This part is the upright wall of a palletizing robot's pedestal. It carries the slewing bearing's support above the floor plate. Heights are from the floor plate's top face, angles and radii from the slew axis.

- Floor plate below, at height 0; flat support ring above, with its underside at 326 mm and a 712 mm outside diameter.
- The bearing's seat reaches a radius of 292 mm. Floor anchors stand from a radius of 425 mm and need room for a socket, so stay within 395 mm.
- A cable loom about 60 mm across enters radially at 70°, 138 mm up. Two 4 mm leads run 40 mm below its middle.
- A second opening of the same size is wanted at 270°.
- Load: 10 kN down, 5 kN·m of tilt, and about 4 kN·m of torque when the slew hits its end stop.
- Dusty hall; 120 a year.

The load is a tilting moment from any direction, so a round wall suits it. I roll it from 10 mm S235 plate to 700 mm outside and weld it top and bottom. Its section modulus is about π/4 × 690² × 10 = 3.7 × 10⁶ mm³, so 5 kN·m gives under 2 MPa, and only a few MPa at the openings' edges. The thickness serves stiffness and sound fillet welds, not strength.

At 700 mm the wall stands inside the support ring's edge by 6 mm, which leaves a ledge for the weld. It also leaves 75 mm from the wall to the anchors' centres.

Both openings are 110 mm. Measured from the loom's middle, the low leads need 42 mm, and the opening gives 55 mm. They are cut round while the plate is flat, so after rolling their edges point at the axis and no second cutting set-up is needed.

The model, in CadQuery:

```python
"""Drum. The ports are cut round in the flat, so their edges point at the axis once the drum is rolled."""

import math
import cadquery as cq

UP = (0, 0, 1)


def polar(r, angle):
    return r * math.cos(math.radians(angle)), r * math.sin(math.radians(angle))


def circle_of(d, count, start=0.0):
    return [polar(d / 2, start + 360 * k / count) for k in range(count)]


def pair(half, middle=0.0):
    return middle - half, middle + half


DRUM_D, DRUM_T, DRUM_H, PORT_D, PORT_Z, LOOM_ANGLE = 700, 10, 326, 110, 138, 70
PORT_ANGLES = (LOOM_ANGLE, 270)


def port_outline(r):
    return [(u, r * math.tan(2 * v / (DRUM_D - DRUM_T))) for u, v in circle_of(PORT_D, 24)]


part = cq.Workplane("XY").circle(DRUM_D / 2).circle(DRUM_D / 2 - DRUM_T).extrude(DRUM_H)

inner, outer = pair(3 * DRUM_T, DRUM_D / 2)
for angle in PORT_ANGLES:
    port = (
        cq.Workplane(cq.Plane(origin=(*polar(inner, angle), PORT_Z), xDir=UP, normal=(*polar(1, angle), 0)))
        .spline(port_outline(inner), periodic=True, makeWire=True)
        .workplane(offset=outer - inner)
        .spline(port_outline(outer), periodic=True, makeWire=True)
        .loft()
    )
    part = part.cut(port)

result = part
```
